- Closes the service windows in the round steel base of a palletizing robot. Behind them a fitter reaches cables, a gear mesh and end stops.
- Base drum: 796 mm outside diameter, 227 mm high. Heights below count from its lower edge.
- Two windows, both ±15° about one centre line: from 16 to 128 mm, and from 172 mm up to the open top edge.
- Four M5 threads in the drum, ±17° from the centre line, at heights 30 and 200 mm.
- A turntable sweeps over the drum; its underside is at 230 mm.
- No load but knocks. Dusty hall; taken off a few times a year with a hand key.
- 60 a year.

One curved sheet covers both windows, so there is one piece to take off. It is 2 mm mild steel, laser-cut flat with its holes and rolled to the drum's 398 mm radius, which needs no tool of its own.

It spans ±19°, so it laps the drum by 4°, about 28 mm, beside each window. That strip also carries the screws. It starts at 10 mm, 6 mm below the lower window, and ends level with the drum's top edge at 227 mm, which leaves 3 mm under the turning table.

The four holes are 5.5 mm for M5 screws. The drum's solid band between the windows backs the sheet at mid-height, so it needs no stiffening folds.

CAD program (build123d, mm):

```python
"""Drum hatch. Behind it a hand reaches the cables, the slew gear's mesh and the crush cups.

The solid's z = 0 is the hatch's lower edge, 10 mm above the drum's. DRUM_Z, HATCH_Z and the heights in HATCH_SCREWS count from the floor, 40 mm below the drum's lower edge.
"""

from build123d import *

DOWN = (Align.CENTER, Align.CENTER, Align.MAX)
CUT = Mode.SUBTRACT


def on_rim(d, angles, z):
    """On a cylinder about z; x points up."""
    return [Rot(0, 0, angle) * Plane((d / 2, 0, z), x_dir=(0, 0, 1), z_dir=(1, 0, 0)).location for angle in angles]


CLEAR = {3: 3.4, 4: 4.5, 5: 5.5, 6: 6.6, 8: 9, 10: 11, 12: 13.5, 16: 17.5, 20: 22}
FLOOR_T = 20
FLANGE_T = 20
DRUM_D = 796
DRUM_H = 227
DRUM_Z = FLOOR_T + FLANGE_T
WINDOWS_AT = 30
HATCH_T, HATCH_HALF, HATCH_Z = 2, 19, 50
HATCH_SCREWS = [at for z in (70, 240) for at in on_rim(DRUM_D, (WINDOWS_AT - 17, WINDOWS_AT + 17), z)]


def drilled(places, d, depth):
    with Locations(*places):
        Cylinder(d / 2, depth, align=DOWN, mode=CUT)


HATCH_H = DRUM_Z + DRUM_H - HATCH_Z

with BuildPart() as hatch:
    with BuildSketch(Plane.XZ.rotated((0, 0, WINDOWS_AT - HATCH_HALF))):
        with Locations((DRUM_D / 2, 0)):
            Rectangle(HATCH_T, HATCH_H, align=Align.MIN)
    revolve(axis=Axis.Z, revolution_arc=2 * HATCH_HALF)
    drilled([Pos(0, 0, -HATCH_Z) * at * Pos(0, 0, HATCH_T) for at in HATCH_SCREWS], CLEAR[5], 2 * HATCH_T)

result = hatch.part
```
